- In a parallel gripper, this part joins the ends of a crank and a link to one jaw, and keeps the jaw straight.
- Datum: the crank's pin; x forward, y outward, z along the pin.
- Crank and link: both end in forks 30 mm wide, with a 14.3 mm gap and a 10 mm end radius. 8 mm pins at (0,0) and (-29,29) turn in bushes 10 mm outside and 14 mm long.
- Both bars swing between 8° and 80° from x, and come from behind.
- Jaw: seats at y = -35.6, with two M5 screws at x = 23, z ±8. Its pad reaches from x = 32 to 133.
- Load: up to 1.6 kN outward on the middle of the pad, with the bars at 80°.
- It hangs at the far end of a robot's arm, so weight counts. Rain and grit. Two per gripper, 120 a year.

The forks want a thin tongue and the jaw wants a broad seat, so the carrier is both in one piece: a 14 mm tongue round the two pins, growing into a 30 mm wide block in front. The block starts at x = 13, which is 3 mm clear of the crank's fork.

The pad's force tries to tip the jaw, and the link stops it. The bars lie 34 mm apart at 80°, so the link pushes with 1,600 × 82 / 34 = 3.9 kN. The crank's pin holds against that and the pad's force together, about 5.5 kN. On an 8 × 14 mm bush that is 49 MPa. The jaw pries on its screws over the block's front edge: 1,600 × 50 / 10 = 8 kN for the pair. I take 7075 for these threads.

It is milled from both sides, and the two bush holes are reamed. A 13 mm slot through the block takes out 56 g and leaves 3.5 mm walls in front and behind. A 5 mm hole opens the front wall into the slot.

The model, in CadQuery:

```python
"""Jaw carrier. About the crank's outer pin."""

import math
import cadquery as cq

LINK_STEP = (-29, 29)
FINGER = 30
TONGUE = 14
JAW_BACK = -35.6
JAW_SCREWS = (-8, 8)


def polar(r, angle, centre=(0, 0)):
    return centre[0] + r * math.cos(math.radians(angle)), centre[1] + r * math.sin(math.radians(angle))


u, v = LINK_STEP

finger = (
    cq.Workplane("XY", origin=(13, JAW_BACK, 0))
    .box(20, v + 9 - JAW_BACK, FINGER, centered=(False, False, True))
    .edges(">X and >Y")
    .fillet(3)
)

tongue = (
    cq.Workplane("XY")
    .moveTo(0, -9)
    .lineTo(14, -9)
    .lineTo(14, v + 9)
    .lineTo(u, v + 9)
    .threePointArc(polar(9, 157.5, LINK_STEP), polar(9, 225, LINK_STEP))
    .lineTo(*polar(9, 225))
    .threePointArc(polar(9, 247.5), (0, -9))
    .close()
    .extrude(TONGUE / 2, both=True)
)

web = (
    cq.Workplane("XY")
    .moveTo(5, 0)
    .lineTo(5, -9)
    .lineTo(13 - 4.2, -9)
    .threePointArc(polar(4.2, 45, (13 - 4.2, -9 - 4.2)), (13, -9 - 4.2))
    .lineTo(13, -14)
    .lineTo(14, -14)
    .lineTo(14, 0)
    .close()
    .extrude(TONGUE / 2, both=True)
)

window = (
    cq.Workplane("XY")
    .center(23, (v - 12) / 2)
    .slot2D(v + 12 + 13, 13, 90)
    .extrude(FINGER, both=True)
)

result = (
    finger.union(tongue)
    .union(web)
    .cut(window)
    .copyWorkplane(cq.Workplane("XY", origin=(0, 0, TONGUE / 2)))
    .pushPoints([(0, 0), LINK_STEP])
    .hole(10, TONGUE)
    # A thread, plain at its major diameter; a blind one is drilled three pitches deeper.
    .copyWorkplane(cq.Workplane("XZ", origin=(23, JAW_BACK, 0)))
    .pushPoints([(0, z) for z in JAW_SCREWS])
    .cboreHole(4.2, 5, 12, 12 + 3 * 0.8)
    .copyWorkplane(cq.Workplane("YZ", origin=(33, v - 8, 0)))
    .hole(5, 3.5)
)
```
